This gear sits on the motor shaft and turns the first joint of a robot. Datum is the motor's mounting face, z toward the motor. The shaft is 22.04 mm across from z = −48 to its shoulder at −8, with a 6 x 25 mm parallel key centred at −32 and standing 2.5 mm proud.

It drives a gear of 96 teeth, module 2, 20 degrees, whose rim lies from z = −48 to −30, with its axis 145 mm away. Motor and gear go in together through a 103 mm hole.

Torque peaks at 29 N m and reverses all day; speed reaches 3,350 rpm. The pair dips in oil. Backlash should be small but never zero. We make 400 robots a year, one of these in each, and have no gear grinder.

The centre distance settles the teeth: 2 × 145 / 2 − 96 = 49. The tip circle is then 102 mm and just passes the 103 mm hole.

Tooth force is modest, 29 / 0.049 = 590 N. Speed is the harder matter: π × 0.098 × 3,350 / 60 = 17 m/s. As hobbed and hardened, the flanks would be noisy at that speed, so they are ground by an outside firm. The gear is 42CrMo4, turned, broached and hobbed, with induction-hardened teeth and a ground bore. Each tooth is 0.1 mm thin for backlash.

The teeth are 20 mm wide and cover the mate's 18 mm. A 40 mm hub, 20 mm long, runs back to the shaft's shoulder, which sets the gear's place and gives the key its full length. Key pressure is 29 / 0.011 = 2.6 kN on 19 x 2.5 mm, or 56 MPa. Above the keyway the hub keeps 6 mm of wall.

CAD program (CadQuery, mm):

```python
"""J1 pinion. Its z = 0 is the toothed end, at z = -48 from the motor's mounting face; z runs toward the motor."""

import math
import cadquery as cq


def polar(radius, angle):
    return radius * math.cos(math.radians(angle)), radius * math.sin(math.radians(angle))


LEAD_IN = 0.5
BACKLASH = 0.1  # off each tooth's thickness: ahead of a reducer
KEY_DEPTH = {4: 2.5, 5: 3, 6: 3.5}  # DIN 6885: depth in the shaft by the key's width
J1_MODULE = 2
J1_TEETH = (96, 49)


def keyway_top(diameter, width):
    return diameter / 2 + width - KEY_DEPTH[width] + 0.3


def tooth_half_angle(module, pitch_radius, radius, backlash):
    """Half the angle, in degrees, that a 20 degree involute tooth takes at a radius."""
    pressure = math.radians(20)
    there = math.acos(min(pitch_radius * math.cos(pressure) / radius, 1))
    return math.degrees((math.pi * module / 2 - backlash) / (2 * pitch_radius) + math.tan(pressure) - pressure - math.tan(there) + there)


def spur(module, teeth, backlash=BACKLASH):
    pitch = module * teeth / 2
    root, tip = pitch - 1.25 * module, pitch + module
    flank_points = [(r, tooth_half_angle(module, pitch, r, backlash)) for r in (root, (root + tip) / 2, tip)]
    profile = cq.Workplane("XY")
    for k in range(teeth):
        middle = 360 * k / teeth
        foot, flank, crest = (polar(r, middle - half) for r, half in flank_points)
        far_foot, far_flank, far_crest = (polar(r, middle + half) for r, half in flank_points)
        profile = profile.lineTo(*foot) if k else profile.moveTo(*foot)
        profile = profile.threePointArc(flank, crest).lineTo(*far_crest).threePointArc(far_flank, far_foot)
    return profile.close()


# module, teeth, width, bore, key, hub diameter and length
module, teeth, width, hole, key, hub, hub_length = J1_MODULE, J1_TEETH[1], 20, 22, 6, 40, 20

gear = (
    spur(module, teeth)
    .extrude(width)
    .union(cq.Workplane("XY").workplane(offset=width).circle(hub / 2).extrude(hub_length))
    .faces(">Z")
    .workplane()
    .hole(hole)
)

# lead-ins on the hub's end and on both ends of the bore
gear = gear.faces(">Z").edges().chamfer(LEAD_IN)
gear = gear.faces("<Z").edges(cq.selectors.NearestToPointSelector((0, 0, 0))).chamfer(LEAD_IN)

keyway = cq.Workplane("XY").box(keyway_top(hole, key), key, width + hub_length, centered=(False, True, False))

result = gear.cut(keyway)
```
